We need a two-bladed propeller for a quadcopter, 254 mm in diameter with about 110 mm of pitch, turning anticlockwise seen from above. At 9,800 rpm it lifts 12.5 N and takes 0.18 N m.

It is held by an aluminium nut that stays in the hub for good. The nut is 11.5 mm long and 8.6 mm in diameter, with two flats 7.8 mm apart, and has a head of 11 mm diameter and 1.2 mm thickness at its top. Its lower end is the seat on the motor's cap; nothing else may touch the cap. Blades will hit grass now and then, so it is a spare part too. The kits alone take 8,000 a year.

At 8,000 a year a mould pays, and it repeats the blade shape, which balance depends on. PA6-GF30 is stiff enough for thin blades and tough enough for grass. It is moulded round the nut: the flats carry the torque, and the hub pulls up against the nut's head.

The hub is 15 mm across and 11 mm tall, so the nut stands out 0.5 mm below. That gap keeps gate stubs off the motor's cap. The hub has 1.3 to 1.9 mm of wall round the nut's head.

From 70 mm radius outward the blades' twist keeps the pitch near 110 mm: at 90 mm radius the section falls 3.5 mm over a 17.8 mm chord, and 2π x 90 x 3.5/17.8 = 111 mm. The chord is widest, about 31 mm, near 28 mm radius. Nominal thickness falls from 3.4 mm at the root to 1.3 mm at the tip, as the bending does. The trailing edge is left 0.9 mm thick so that the melt fills it.

CAD program (CadQuery, mm):

```python
"""CCW propeller."""

import math
import cadquery as cq

HUB_D, HUB_NECK_D, HUB_H, HUB_NECK_H, HUB_PARTING = 15, 12.4, 11, 3.5, 7
HUB_NUT_D, HUB_NUT_FLATS, HUB_NUT_HEAD = 8.6, 7.8, (11, 1.2)  # the flats carry the torque
HUB_LIFT = 0.5  # the nut's turned end stands out and is the seat, so that the gates' stubs under the hub stay clear of the rotor cap
BLADE = (  # radius, leading edge y and z, trailing edge y and z, thickness
    (5.6, 4.4, 8.6, -4.4, 6.2, 3.4),
    (11, 6, 9.6, -8.6, 5, 3),
    (19, 8.4, 10.6, -14.8, 2.4, 2.6),
    (28, 10.4, 11.2, -19.2, 0.6, 2.4),
    (38, 10.6, 11.3, -18.6, 1.1, 2.2),
    (52, 9.7, 11.3, -16.3, 3.2, 2),
    (70, 8.5, 11.2, -13.5, 5.6, 1.7),
    (90, 7.2, 11.1, -10.6, 7.6, 1.5),
    (108, 6.2, 11, -8, 8.7, 1.4),
    (120, 5.4, 10.9, -6.3, 9.2, 1.3),
    (127, 3.8, 10.6, -5.2, 9.4, 1.3),
)
CAMBER, TRAILING_EDGE = 0.035, 0.9  # the trailing edge is blunt enough to fill


def mean_line(row, s):
    """The point at the share s of a blade section's chord, from its leading edge."""
    radius, lead_y, lead_z, trail_y, trail_z, _ = row
    return cq.Vector(radius, lead_y + (trail_y - lead_y) * s, lead_z + (trail_z - lead_z) * s + CAMBER * (lead_y - trail_y) * 4 * s * (1 - s))


def aerofoil(row):
    shares = (1, 0.8, 0.55, 0.3, 0.12, 0.03)
    half = [cq.Vector(0, 0, (row[5] - TRAILING_EDGE * s) * 1.3 * math.sqrt(s) * (1 - s) + TRAILING_EDGE / 2 * math.sqrt(s)) for s in shares]
    upper = [mean_line(row, s) + h for s, h in zip(shares, half)]
    lower = [mean_line(row, s) - h for s, h in zip(shares, half)]
    points = upper + [mean_line(row, 0)] + lower[::-1]
    return cq.Wire.assembleEdges([
        cq.Edge.makeSpline(points, parameters=[float(i) for i in range(len(points))]),
        cq.Edge.makeLine(lower[0], upper[0]),
    ])


def hub_nut():
    shank = (
        cq.Workplane("XY", origin=(0, 0, -HUB_LIFT))
        .circle(HUB_NUT_D / 2)
        .extrude(HUB_LIFT + HUB_H)
        .intersect(cq.Workplane("XY").box(HUB_NUT_FLATS, 2 * HUB_NUT_D, 4 * HUB_H))
    )
    head = cq.Workplane("XY", origin=(0, 0, HUB_H)).circle(HUB_NUT_HEAD[0] / 2).extrude(-HUB_NUT_HEAD[1])
    return shank.union(head)


blade = cq.Workplane(obj=cq.Solid.makeLoft([aerofoil(row) for row in BLADE]))
hub, neck = HUB_D / 2, HUB_NECK_D / 2
propeller = (
    cq.Workplane("XZ")
    .polyline([(0, 0), (neck, 0), (neck + 0.1, HUB_NECK_H - 1), (hub - 0.1, HUB_NECK_H), (hub, HUB_PARTING), (hub - 0.1, HUB_H - 0.6), (hub - 0.7, HUB_H), (0, HUB_H)])
    .close()
    .revolve(360, (0, 0, 0), (0, 1, 0))
    .union(blade)
    .union(blade.rotate((0, 0, 0), (0, 0, 1), 180))
    .cut(hub_nut())
)

result = propeller
```
